Inside each side panel of a steel cabinet, one of these joins the panel to the floor and another joins it to the top; that makes 80,000 a year. Take the panel's inner face and mid-depth as datum, with heights from the seat where the floor or top is screwed down. Two folded posts face each other at ±156.5 mm, each with a flat 15 mm wide starting 1.7 mm off the panel.

M4 screws pass through the seat 9.7 mm from the panel at ±90 mm. The floor's front and rear edges lie at ±149 mm and need locating. The top has slots of 9.6 x 4.5 mm, centred 12 mm from the panel at ±150.3 mm, between 1.6 and 3.1 mm above the seat. A forced door pushes the top sideways there with 400 N. The panel's lower edge is 19 mm below the seat, and nothing may show beneath it.

The piece has to tie panel, posts and a screwed-on tray together, so I make it an angle with ears, stamped from 1.5 mm DC01 in a progressive die and spot welded in before painting.

The seat is 16.5 mm wide, and a 19 mm flange lies on the panel, ending level with its lower edge. At each end a wing folds round against the post's flat, so side load goes into the post as well as the panel.

Two tabs, 9 mm wide and 8 mm high, stand up from the seat with their inner faces at ±149.5 mm. They hold the floor's edges with 0.5 mm of play, and they enter the top's slots with 0.3 mm each side. Loaded across their width, they see about 60 MPa at 400 N. Their tips have 2 mm chamfers to find the slots. The screw holes are 5.5 mm, so the tabs locate the floor front to back and the top sideways, and there the screws only clamp. The other way, floor and top can shift by the 0.75 mm that the screws have in their holes.

The model, in FreeCAD:

```python
"""Ledge. Is screwed to the floor or the top; its tabs set the posts to the top's slots. Its wings are welded to the posts' flats.

Drawn upside down: z runs down from the seat at z = 0, and the panel's inner face lies at x = 16.5.
"""

import math

import FreeCAD as App
import Part
from FreeCAD import Vector

WIDTH = 800
DEPTH = 350
THICK = 0.8
STRIP = 1.5
R = 0.8  # inside radius of every fold
CLEAR = 5.5
PROUD = 1
TOP_SCREW_X, TOP_SCREW_Y = WIDTH / 2 - 11.5, 90  # the M4 screws, from the cabinet's middle
SIDE_X = WIDTH / 2 - PROUD
SIDE_Y = DEPTH / 2 - PROUD
POST = 17.5  # square; its front is the stile
LIP_Y = SIDE_Y - POST
POST_LIP = 15
LEDGE_W = 16.5
LEDGE_H = 19
TAB_W = 9
TAB_H = 8
TAB_LEAD = 2
LEDGE_HOLE = LEDGE_W + THICK - (SIDE_X - TOP_SCREW_X)
SHELF_D = 298
SHELF_PLAY = 0.5

OUTER_R = R + STRIP
TAB_Y = SHELF_D / 2 + SHELF_PLAY  # inside face of the tabs


def angle(start, half_length):
    """The folded angle from x = start to the upright on the panel, as far as half_length both ways."""
    y = half_length
    fold = Vector(LEDGE_W - OUTER_R, y, OUTER_R)  # centre of the fold
    halfway = Vector(math.sqrt(0.5), 0, -math.sqrt(0.5))
    p1 = Vector(start, y, 0)
    p2 = Vector(LEDGE_W - OUTER_R, y, 0)
    p3 = Vector(LEDGE_W, y, OUTER_R)
    p4 = Vector(LEDGE_W, y, LEDGE_H)
    p5 = Vector(LEDGE_W - STRIP, y, LEDGE_H)
    p6 = Vector(LEDGE_W - STRIP, y, OUTER_R)
    p7 = Vector(LEDGE_W - OUTER_R, y, STRIP)
    p8 = Vector(start, y, STRIP)
    profile = Part.Wire([
        Part.LineSegment(p1, p2).toShape(),
        Part.Arc(p2, fold + halfway * OUTER_R, p3).toShape(),
        Part.LineSegment(p3, p4).toShape(),
        Part.LineSegment(p4, p5).toShape(),
        Part.LineSegment(p5, p6).toShape(),
        Part.Arc(p6, fold + halfway * R, p7).toShape(),
        Part.LineSegment(p7, p8).toShape(),
        Part.LineSegment(p8, p1).toShape(),
    ])
    return Part.Face(profile).extrude(Vector(0, -2 * half_length, 0))


def block(x, z, length, half_width, height, side, radius):
    """A box centred on y = 0, with both ends rounded into the face that looks to side."""
    box = Part.makeBox(length, 2 * half_width, height, Vector(x, -half_width, z))
    middle = box.CenterOfMass
    edges = [
        e for e in box.Edges
        if abs(e.CenterOfMass.y) > 0.01 and (e.CenterOfMass - middle).dot(side) > 0.01
    ]
    return box.makeFillet(radius, edges)


# the tabs, folded up from the seat at both ends
UP = Vector(0, 0, 1)
tabs = block(0, -TAB_H, TAB_W, TAB_Y + STRIP, TAB_H + STRIP, UP, OUTER_R).cut(
    block(0, -TAB_H, TAB_W, TAB_Y, TAB_H, UP, R)
)
lead_edges = [
    e for e in tabs.Edges
    if e.BoundBox.ZMax < -TAB_H + 0.01 and e.BoundBox.XLength < 0.01
]
tabs = tabs.makeChamfer(TAB_LEAD, lead_edges)

# the wings, folded back from the upright
WING_Z = 2 * R + STRIP
WING_X = LEDGE_W - POST_LIP
OUT = Vector(1, 0, 0)
wings = block(WING_X, WING_Z, POST_LIP, LIP_Y, LEDGE_H - WING_Z, OUT, OUTER_R).cut(
    block(WING_X, WING_Z, POST_LIP - STRIP, LIP_Y - STRIP, LEDGE_H - WING_Z, OUT, R)
)

holes = [
    Part.makeCylinder(CLEAR / 2, STRIP, Vector(LEDGE_HOLE, y, 0))
    for y in (-TOP_SCREW_Y, TOP_SCREW_Y)
]

result = (
    angle(0, TAB_Y - R)
    .fuse(angle(TAB_W + STRIP, LIP_Y - OUTER_R))  # the angle runs on past the tabs to the posts
    .fuse(tabs)
    .fuse(wings)
    .cut(holes)
    .removeSplitter()
)
Part.show(result)
```
